Please design the top cover of a 19 g indoor quadcopter, 100,000 a year. It must survive 1 m falls. Datum: aircraft centre, floor z 0, +y forward, mm.

- Circuit board below: top at z 9.6, body 20 wide, 4 wide arms to motors at x, y ±19.5.
- Motors: 6 diameter, tops at z 16. Each has two 0.4 leads, soldered on top of its arm 4.7 to 6.3 inward of the axis. Rotor hubs above them: 3.1 diameter. Blades sweep 15.5 round each axis, above z 20.5.
- Cell: 14.5 x 23 x 6.5, centred at y -1.1, underside z 10.8, swells 0.6 upward.
- Camera: 6.7 barrel, front at y 21.5, z 9.6, pointing 7° down. Its body, 6.4 square, starts 3.9 behind that front. The foam on its body must be squeezed from 1 to 0.65.
- From below: 1 mm screws at (±11.5, 11.5) and (±13.2, -13.6), tips z 12.3.
- Outside each motor: a spring loop, inner face 4.75 from the axis, window 3.3 wide, top z 11.

Front right and rear left take propeller A, the others B; mark this.

The cover has to house four motor tops, a cell and a camera in one light piece, so it is injection moulded in ABS with walls of nominally 1 mm. The core rises under the raised spine and saddle too, to leave about 1 there: if it followed the canopy alone, the roof would be up to 2.1 thick, which adds weight, slows cooling and invites sink marks. The tool parts at the rim. The leaning nose and the two cheek slots come off one slide that leaves forward.

Each motor gets a cap with its ceiling at z 16.3, 0.3 above the can, and a 3.7 hole that clears the hub. The bore narrows to 6.15, so the cap never grips the can. A lug outside each cap reaches 5.05 from the axis, 0.3 past the loop's inner face. It is 2.6 wide and ends at z 10.85, just under the window's top.

The screws cut into 0.8 pilot holes in webs across the arms, which run to z 13, past the tips. The cell's room is at least 0.6 higher than the cell. Two roof ribs press the camera's foam.

One rib across an arm means propeller A, two mean B.

The part in build123d (millimetres):

```python
"""Upper shell."""

import math
from functools import cache
from build123d import *

HALF_SPAN = 19.5  # centre to rotor axis, along x and along y
CORNERS = {"front right": (1, 1), "rear left": (-1, -1), "front left": (-1, 1), "rear right": (1, -1)}
HANDS = {"front right": "A", "rear left": "A", "front left": "B", "rear right": "B"}
BOARD_Z, BOARD_T = 8.8, 0.8
DECK = BOARD_Z + BOARD_T  # the upper shell's rim
WAIST = BOARD_Z + BOARD_T / 2
WALL = 1
DRAFT, SHUT_OFF = 1, 3  # degrees; the second where steel shuts on steel
CANOPY = [
    ((3.4, 23, 12.7), (6.6, 23, 2.5), (9, 23, -3), (9.1, 23, -6)),
    ((3.6, 21, 14), (5.9, 21, 6.4), (9, 21, 0.8), (9.1, 21, -2)),
    ((3.8, 19, 15.2), (5.3, 19, 10.3), (9, 19, 4.6), (9.1, 19, 1.5)),
    ((4, 17, 16.2), (5.1, 17, 13.3), (9, 17, 8.3), (9.2, 17, 4)),
    ((4.2, 14.5, 17.2), (4.9, 14.5, 15.8), (9, 14.5, 12.3), (9.4, 14.5, 6)),
    ((4.4, 11.5, 18.2), (4.8, 11.5, 17.7), (8.8, 11.5, 15.6), (9.8, 11.5, 7.5)),
    ((4.7, 8, 19), (5, 8, 18.9), (8.4, 8, 17.6), (10.3, 8, 8)),
    ((5, 4, 19.6), (5.3, 4, 19.5), (8.3, 4, 18.1), (10.4, 4, 8)),
    ((5.2, -0.5, 19.9), (5.5, -0.5, 19.8), (8.3, -0.5, 18.3), (10.4, -0.5, 8)),
    ((5.3, -5, 19.9), (5.6, -5, 19.8), (8.3, -5, 18.2), (10.4, -5, 8)),
    ((5.4, -9.3, 19.5), (5.7, -9.2, 19.4), (8.2, -8.7, 17.8), (9.8, -7.5, 8)),
    ((5.6, -12.4, 18.3), (5.9, -12.3, 18.2), (8, -11.3, 16.7), (9, -8.8, 7.9)),
    ((5.8, -14.2, 16.1), (6.1, -14.1, 16), (7.9, -13, 14.9), (8.6, -9.7, 7.7)),
    ((6.1, -15, 13), (6.4, -14.9, 12.9), (7.9, -14, 12.2), (8.4, -10.4, 7.5)),
    ((6.3, -15.5, 9.8), (6.6, -15.4, 9.7), (7.9, -14.7, 9.5), (8.3, -10.9, 7.2)),
    ((6.4, -15.7, 6.8), (6.7, -15.6, 6.8), (7.9, -15, 6.8), (8.2, -11.3, 6.8)),
]
CANOPY_BULGES = (0.03, 0, 0.07, 0)  # rise of roof, facet, band and flank over their chords
FACET_LEAN = 17
SPINE = [(19.5, 1, 14.8, 1.7, 13.6), (17.5, 1.2, 16.5, 1.9, 15.2), (15, 1.4, 17.9, 2.2, 16.5), (11.5, 1.6, 19.3, 2.5, 17.8),
         (6.5, 2, 20.4, 3, 18.9), (1.8, 2.2, 21, 3.3, 19.5), (-3, 2.3, 21.1, 3.4, 19.6), (-6.5, 2.3, 20.9, 3.4, 19.4),
         (-9.5, 2.4, 20.2, 3.4, 18.7), (-12, 2.4, 19, 3.2, 17.6), (-13.8, 2.4, 17.1, 3, 16)]
SADDLE = [(4, 4.2, 20.3, 4.9, 19), (0.5, 4.3, 20.6, 5, 19.3), (-3, 4.5, 20.7, 5.1, 19.4), (-6.5, 4.6, 20.5, 5.2, 19.2),
          (-9.5, 4.7, 19.8, 5.3, 18.6), (-11.8, 4.9, 18.8, 5.4, 17.6), (-13.5, 5, 17, 5.4, 15.9)]
SPINE_BULGE, SADDLE_BULGE = 0.02, 0.04
SADDLE_FRONT = ((2.8, 3.2, 20), (2.2, 1.8, 21), (5, -0.1, 19.9))  # three points of its swept front bevel
PANEL = [(-3.6, 20), (-3.6, 15), (-1.9, 14.2), (6.5, 11.6), (9.5, 11.6), (9.5, 20)]
PANEL_BEVEL = [(-6.4, 20), (-6.4, 13.6), (-3, 11.9), (6, 9.2), (9.5, 9.2), (9.5, 20)]
PANEL_AT, PANEL_LEAN, PANEL_SWEEP, PANEL_BEVEL_H = (7.6, -3.6, 18.5), 12, 3, 1.6
CHEEK_SLOT = [(5.9, 17.3, 11.3), (8.2, 14.5, 12.4), (8.2, 13.7, 13.5), (5.9, 16.6, 12.3)]
CHEEK_RIM = [(5.5, 18.8, 10.7), (8.5, 15.3, 12.1), (8.5, 13.9, 14.1), (5.5, 17.5, 12.6)]
CHEEK_SLOT_Y = (11, 24)
NOSE_Y, NOSE_TILT = 21.5, 7  # the camera looks slightly down
LENS_SEAT_D = 6.8
NOSE_WALL = 1.3
FRONT_ARM = [((8, 1.5), (6.3, 17.2), 9, 17.7, 5.6, 0.1), ((10.1, 4.5), (8.3, 16.5), 11.6, 17.5, 5.7, 0.1),
             ((12.1, 8.2), (10.3, 16), 14.6, 16.2, 6, 0.1), ((14.3, 11.3), (12.6, 16.4), 17.9, 14.7, 6.4, 0.1),
             ((16.4, 13.6), (14.5, 17.5), 21, 13.9, 6.7, 0.09), ((18.3, 15.2), (15.7, 18.5), 23.6, 13.5, 6.8, 0.09),
             ((19.8, 16.4), (16.7, 19.6), 25.6, 13.4, 6.8, 0.09)]
REAR_ARM = [((8.2, -3.2), (6, -14.3), 9.6, 17.8, 6.4, 0.13), ((10.1, -5.9), (8, -14.8), 12.2, 17.7, 6.5, 0.13),
            ((11.9, -9.1), (10.2, -15), 15, 16, 6.7, 0.11), ((14.7, -12.5), (12.6, -16), 18.9, 14.4, 6.9, 0.09),
            ((16.6, -14.1), (14.3, -17.3), 21.5, 13.8, 6.9, 0.09), ((18.4, -15.3), (15.5, -18.4), 23.7, 13.5, 6.9, 0.09),
            ((19.8, -16.4), (16.6, -19.6), 25.6, 13.4, 6.9, 0.09)]
ARM_BULGE, KEEL_BULGE, ARM_BLEND = 0.075, 0.11, 0.5
MOTOR_D = 6
MOTOR_L = 14
MOTOR_Z = 2
MOTOR_TOP = MOTOR_Z + MOTOR_L
POD_R, POD_TOP, POD_EDGE, HUB_HOLE_D = 4.3, 17.2, 0.3, 3.7
CAP_CURVE = [(4.1, 13.5), (3.7, POD_TOP)]
BORE_D, CAP_BORE_D, MOTOR_PLAY = 6.4, 6.15, 0.3  # the lower shell alone holds the motor's can: the cap stands clear of it
STRIP_W, STRIP_R, SLOT_W, SLOT_TOP = 2.8, 3.95, 1, 13.1  # the sunken strip that carries the lug, and the slots beside it
LOOP_IN = 4.75
CATCH = 0.3
LUG_W, LUG_R, LUG_TOP = 2.6, LOOP_IN + CATCH, 10.85
MARK_X, MARK_PITCH, MARK_SIZE, MARKS = -4.7, 1, (0.45, 1.6, 0.25), {"A": 1, "B": 2}
SOLDER_W, SOLDER_H, SOLDER_X = 2.2, 0.8, -6.7
SCREWS = [(side * x, y) for x, y in ((11.5, 11.5), (13.2, -13.6)) for side in (1, -1)]
PILOT_D, PILOT_TOP, BOSS_SIZE = 0.8, 13, (5.6, 2.6)
BARREL_L = 3.9
CAMERA_SIZE = 6.4
PRESS_RIB_X = 1.8
RIB_T = 0.9
CAMERA_PAD_SIZE, CAMERA_PAD_SQUEEZE = (6, 3, 1), 0.35
CELL_SIZE = (14.5, 23, 6.5)
CELL_R = 2.9
CELL_END_R = 1.2
CELL_Y = -1.1
CELL_SWELL, CELL_GAP = 0.6, 0.2  # the canopy's room for an aged cell: over it, and round it
PAD_SIZE = (10, 3, 1)
SHEET_SIZE = (11, 22, 0.2)
SHEET_Z = DECK + PAD_SIZE[2]
CELL_Z = SHEET_Z + SHEET_SIZE[2]
PODS = {name: Location((x * HALF_SPAN, y * HALF_SPAN, 0), (0, 0, math.degrees(math.atan2(y, x)))) for name, (x, y) in CORNERS.items()}
NOSE = Location((0, NOSE_Y, DECK), (-90 - NOSE_TILT, 0, 0))  # z along the line of sight, y down


def tan(degrees):
    return math.tan(math.radians(degrees))


def skin(rows, bulges, wall=0.0):
    """A solid lofted through rows of corners. Each side bulges by a share of its chord, and a straight line closes the row. With wall: the room inside."""
    rows = [[Vector(p) for p in row] for row in rows]
    sections = []
    for k, row in enumerate(rows):
        middle = sum(row, Vector()) / len(row)
        normal = sum(((a - middle).cross(b - middle) for a, b in zip(row, row[1:] + row[:1])), Vector()).normalized()
        outward = [(b - a).cross(normal).normalized() for a, b in zip(row, row[1:])]
        runs = [b - a for a, b in zip(rows[max(k - 1, 0)], rows[min(k + 1, len(rows) - 1)])]
        corners = []
        for i, (corner, run) in enumerate(zip(row, runs)):
            a, b = outward[max(i - 1, 0)], outward[min(i, len(outward) - 1)]
            mitre = (a + b) / (1 + a.dot(b))
            slope = run.dot(mitre.normalized()) / run.dot(normal)
            corners.append(corner - mitre * wall * min(math.hypot(1, slope), 1.8))
        middles = [(a + b) / 2 + out * (b - a).length * bulge for a, b, out, bulge in zip(corners, corners[1:], outward, bulges[k])]
        sections.append([p for pair in zip(corners, middles) for p in pair] + corners[-1:])
    return Solid.make_loft([Wire([*(Edge.make_spline(points[i:i + 3], parameters=[0, 0.5, 1]) for i in range(0, len(points) - 1, 2)), Edge.make_line(points[-1], points[0])])
                            for points in halved(sections)])


def halved(rows):
    """The rows, with one more on a fair curve between each two."""
    padded = [[a * 2 - b for a, b in zip(rows[0], rows[1])], *rows, [a * 2 - b for a, b in zip(rows[-1], rows[-2])]]
    between = [[((b + c) * 9 - a - d) / 16 for a, b, c, d in zip(*padded[k:k + 4])] for k in range(len(rows) - 1)]
    return [row for pair in zip(rows, between) for row in pair] + rows[-1:]


def symmetric(rows, bulges, wall=0.0):
    """A skin of which rows and bulges give the right half, from the middle outward."""
    whole = [[(-x, y, z) for x, y, z in row[::-1]] + list(row) for row in rows]
    return skin(whole, [bulges[:0:-1] + bulges] * len(rows), wall)


def ridge(rows, bulge, wall=0.0):
    return symmetric([((top, y, top_z), (foot, y, foot_z)) for y, top, top_z, foot, foot_z in rows], (bulge, 0), wall)


def arms(upper, wall=0.0, length=None):
    """The four arms of a shell: pointed arches that stand on the board's outline."""
    solids = []
    for rows, way in ((FRONT_ARM[:length], 1), (REAR_ARM[:length], -1)):
        corners = [((*a, WAIST), (r / math.sqrt(2), way * r / math.sqrt(2), top if upper else keel), (*b, WAIST)) for a, b, r, top, keel, _ in rows]
        solids.append(skin(corners, [(ARM_BULGE, row[5]) if upper else (KEEL_BULGE, KEEL_BULGE) for row in rows], wall))
    return both_sides(*solids)


def both_sides(*solids):
    return [*solids, *(solid.mirror(Plane.YZ) for solid in solids)]


def at_pods(solid):
    return [place * solid for place in PODS.values()]


def slab(low, high):
    return Solid.make_box(70, 70, high - low, Plane((-35, -35, low)))


def turned(profile):
    """A profile (r, z) revolved about z."""
    with BuildPart() as part:
        with BuildSketch(Plane.XZ):
            Polygon(*profile, align=None)
        revolve()
    return part.part


def block(centre, size, start, end, radius=0.0, draft=DRAFT):
    """A rectangle in plan, drawn from one height to another and narrowing on the way, or widening where the draft is negative."""
    with BuildPart() as part:
        with BuildSketch(Plane.XY.offset(start)):
            with Locations(centre):
                RectangleRounded(*size, radius) if radius else Rectangle(*size)
        extrude(amount=end - start, taper=draft)
    return part.part


def radial_prism(side, start, end, radius=0.0):
    """A symmetric outline, given by its side (half width, z), drawn out along a pod's x; its top corners are rounded."""
    with BuildPart() as part:
        with BuildSketch(Plane.YZ.offset(start)) as sketch:
            Polygon(*side, *((-y, z) for y, z in side[::-1]), align=None)
            if radius:
                fillet(sketch.vertices().group_by(Axis.Y)[-1], radius)
        extrude(amount=end - start, dir=(1, 0, 0))
    return part.part


def drafted(width, low, high, draft=DRAFT):
    """The side of an outline that narrows upward."""
    lean = (high - low) * tan(draft) / 2
    return [(width / 2 + lean, low), (width / 2 - lean, high)]


def barrel(rim, curve):
    with BuildPart() as part:
        with BuildSketch(Plane.XZ) as sketch:
            with BuildLine():
                ThreePointArc((POD_R, rim), *curve)
                Polyline(curve[-1], (0, curve[-1][1]), (0, rim), (POD_R, rim))
            make_face()
            fillet(sketch.vertices().sort_by_distance((*curve[-1], 0))[0], POD_EDGE)
        revolve()
    return part.part


def ahead_of_nose(back=0.0):
    return NOSE * Solid.make_box(19, 40, 8, Plane((-9.5, -15, -back)))


def lens_seat():
    return NOSE * Solid.make_cylinder(LENS_SEAT_D / 2, BARREL_L + 0.5, Plane((0, 0, -BARREL_L - 0.5)))


def screw_bosses(size, start, end):
    """A web across each arm, round its screw."""
    web = block((0, 0), size, start, end, 1.1, -DRAFT)
    return [Location((x, y, 0), (0, 0, -math.copysign(45, x * y))) * web for x, y in SCREWS]


def flank_panels(wall=0.0):
    x0, y0, z0 = PANEL_AT
    floor = lambda y, z, out: (x0 + (y - y0) * tan(PANEL_SWEEP) + (z0 - z) * tan(PANEL_LEAN) + out - wall, y, z)
    ends = [Wire.make_polygon([floor(y, z, out) for y, z in outline]) for outline, out in ((PANEL, 0), (PANEL_BEVEL, PANEL_BEVEL_H))]
    return both_sides(Solid.make_loft(ends, ruled=True))


def deepened(rows):
    """A ridge's rows with flanks twice as high, so that the room inside it opens into the canopy's."""
    return [(y, top, top_z, 2 * foot - top, 2 * foot_z - top_z) for y, top, top_z, foot, foot_z in rows]


def saddle(rows=SADDLE, wall=0.0):
    a, b, c = map(Vector, SADDLE_FRONT)
    bevel = Plane(a, z_dir=(b - a).cross(c - a))
    with BuildPart() as part:
        add(ridge(rows, SADDLE_BULGE, wall))
        add(both_sides(bevel * Solid.make_box(30, 30, 10, Plane((-15, -15, -wall)))), mode=Mode.SUBTRACT)
    return part.part


def cheek_slots():
    def end(outline, y, grow):
        middle = sum(map(Vector, outline), Vector()) / len(outline)
        return [(x + (x - middle.X) * grow, y, z + (z - middle.Z) * grow) for x, _, z in outline]

    outlines = end(CHEEK_SLOT, CHEEK_SLOT_Y[0], -0.1), CHEEK_SLOT, CHEEK_RIM, end(CHEEK_RIM, CHEEK_SLOT_Y[1], 0.1)
    return both_sides(Solid.make_loft([Wire.make_polygon(outline) for outline in outlines], ruled=True))


def motor_cap():
    """The upper pod, with its sunken strip and the lug that the loop hooks over."""
    sunk = turned([(STRIP_R + 0.2, DECK), (POD_R + 1, DECK), (POD_R + 1, POD_TOP), (CAP_CURVE[-1][0] + 0.05, POD_TOP), (STRIP_R, SLOT_TOP)])
    lug = turned([(MOTOR_D / 2, DECK), (LUG_R, DECK), (LUG_R - 0.02, LUG_TOP), (MOTOR_D / 2, LUG_TOP)])
    sunk, lug = sunk & radial_prism(drafted(STRIP_W + 0.3, DECK, POD_TOP, -DRAFT), 0, 6), lug & radial_prism(drafted(LUG_W, DECK, LUG_TOP), 0, 6)
    with BuildPart() as cap:
        add(barrel(DECK, CAP_CURVE))
        add(sunk, mode=Mode.SUBTRACT)
        add(lug)
    return cap.part


def cap_room():
    """The motor's room in the upper pod, the hub's hole, the slots beside the strip and room for the leads' solder."""
    ceiling = MOTOR_TOP + MOTOR_PLAY
    reach = turned([(0, WAIST), (POD_R + 0.3, WAIST), (POD_R, SLOT_TOP + 1), (0, SLOT_TOP + 1)])
    slot = radial_prism(drafted(SLOT_W, WAIST, SLOT_TOP, SHUT_OFF), 1.5, 5, SLOT_W / 2 - 0.15)
    slots = [Pos(0, side * (STRIP_W + SLOT_W) / 2) * slot & reach for side in (1, -1)]
    with BuildPart() as room:
        add(turned([(0, WAIST), (BORE_D / 2 + 0.55, WAIST), (BORE_D / 2 - 0.03, DECK + 0.3), (CAP_BORE_D / 2, ceiling),
                    (HUB_HOLE_D / 2 + 0.03, ceiling), (HUB_HOLE_D / 2 - 0.03, POD_TOP + 0.5), (0, POD_TOP + 0.5)]))
        add(slots)
        add(radial_prism(drafted(SOLDER_W, WAIST, DECK + SOLDER_H), SOLDER_X, -2, 0.5))
    return room.part


def joins_cap(edge):
    """Whether an edge is one where an arm runs into its cap."""
    points = [Vector(abs(p.X) - HALF_SPAN, abs(p.Y) - HALF_SPAN, 0) for p in edge.positions([0, 0.5, 1])]
    return DECK + 0.1 < edge.center().Z < SLOT_TOP and all(p.length < POD_R + 0.01 and p.X + p.Y < -POD_R for p in points)


def arm_marks():
    """One rib across the ridge of an arm of type A, two on type B."""
    width, length, height = MARK_SIZE
    marks = []
    for name, (_, way) in CORNERS.items():
        (_, _, near, near_top, *_), (_, _, far, far_top, *_) = (FRONT_ARM if way > 0 else REAR_ARM)[4:6]
        for x in (MARK_X - k * MARK_PITCH for k in range(MARKS[HANDS[name]])):
            top = near_top + (far_top - near_top) * (HALF_SPAN * math.sqrt(2) + x - near) / (far - near) + height
            marks.append(PODS[name] * radial_prism([(length / 2 + 0.05, top - 1.9), (length / 2, top - 0.85), (0.2, top)], x - width / 2, x + width / 2))
    return marks


def cell_room():
    """What the cell fills when it has swollen, with a gap round it, drawn down to the rim."""
    width, length, height = CELL_SIZE
    with BuildPart() as room:
        with BuildSketch(Plane.XZ.offset(-CELL_Y)) as sketch:
            side = drafted(width + 2 * CELL_GAP, WAIST - 1, CELL_Z + height + CELL_SWELL)
            Polygon(*side, *((-x, z) for x, z in side[::-1]), align=None)
            fillet(sketch.vertices().group_by(Axis.Y)[-1], CELL_R + CELL_GAP + CELL_SWELL / 2)
        extrude(amount=length / 2 + CELL_GAP, both=True)
        fillet(room.faces().filter_by(Axis.Y).edges().filter_by_position(Axis.Z, WAIST, 20), CELL_END_R + CELL_GAP)
    return room.part


def camera_press():
    """Two ribs from the roof, whose undersides squeeze the pad on the camera's body."""
    under = NOSE * Solid.make_box(10, 10, 10, Plane((-5, CAMERA_PAD_SQUEEZE - CAMERA_PAD_SIZE[2] - CAMERA_SIZE / 2, -10)))
    return both_sides(block((PRESS_RIB_X, NOSE_Y - BARREL_L - 0.6), (RIB_T, 3), DECK + 3.5, 20, draft=-DRAFT / 2) - under)


@cache
def upper_skin():
    with BuildPart() as shell:
        add(symmetric(CANOPY, CANOPY_BULGES))
        add(flank_panels(), mode=Mode.SUBTRACT)
        add(saddle())
        add(ridge(SPINE, SPINE_BULGE))
        add(arms(upper=True))
        add([slab(-10, DECK), ahead_of_nose()], mode=Mode.SUBTRACT)
        add(at_pods(motor_cap()))
        fillet([edge for edge in shell.edges() if joins_cap(edge)], ARM_BLEND)
        add(arm_marks())
    return shell.part


@cache
def upper_room():
    """All that the core forms: the room under the canopy and the arms, the motors' rooms, the pilot holes and the lens seat."""
    nose = [(y, x, z, x + (z - WAIST + 1) * tan(FACET_LEAN), WAIST - 1) for (x, y, z), *_ in CANOPY[:6]]
    mouth = [(0, WAIST), (PILOT_D / 2 + 0.3, WAIST), (PILOT_D / 2 + 0.3, DECK), (PILOT_D / 2, DECK + 0.3)]
    pilots = [Pos(x, y) * turned([*mouth, (PILOT_D / 2, PILOT_TOP - 0.4), (0.15, PILOT_TOP), (0, PILOT_TOP)]) for x, y in SCREWS]
    with BuildPart() as room:
        add(symmetric([row[1:] for row in CANOPY[1:]], CANOPY_BULGES[:1] + CANOPY_BULGES[2:], WALL))
        add(flank_panels(WALL), mode=Mode.SUBTRACT)
        add(ridge(nose, CANOPY_BULGES[0], WALL))
        add(saddle(deepened(SADDLE), WALL))
        add(ridge(deepened(SPINE[:-2]), SPINE_BULGE, WALL))  # behind this the spine hardly stands above the saddle, whose room serves both
        add(arms(True, WALL, length=6))
        add(cell_room())
        add([slab(-10, WAIST + 0.2), ahead_of_nose(NOSE_WALL), *screw_bosses(BOSS_SIZE, WAIST, 20)], mode=Mode.SUBTRACT)
        add(block((0, NOSE_Y - BARREL_L + 1.1), (12, WALL), DECK + 2, 20, draft=-DRAFT / 2), mode=Mode.SUBTRACT)  # closes the lens barrel's seat
        add(camera_press(), mode=Mode.SUBTRACT)
        add([*at_pods(cap_room()), *pilots, lens_seat()])
    return room.part


with BuildPart() as shell:
    add(upper_skin())
    add(upper_room(), mode=Mode.SUBTRACT)
    add(cheek_slots(), mode=Mode.SUBTRACT)

result = shell.part
```
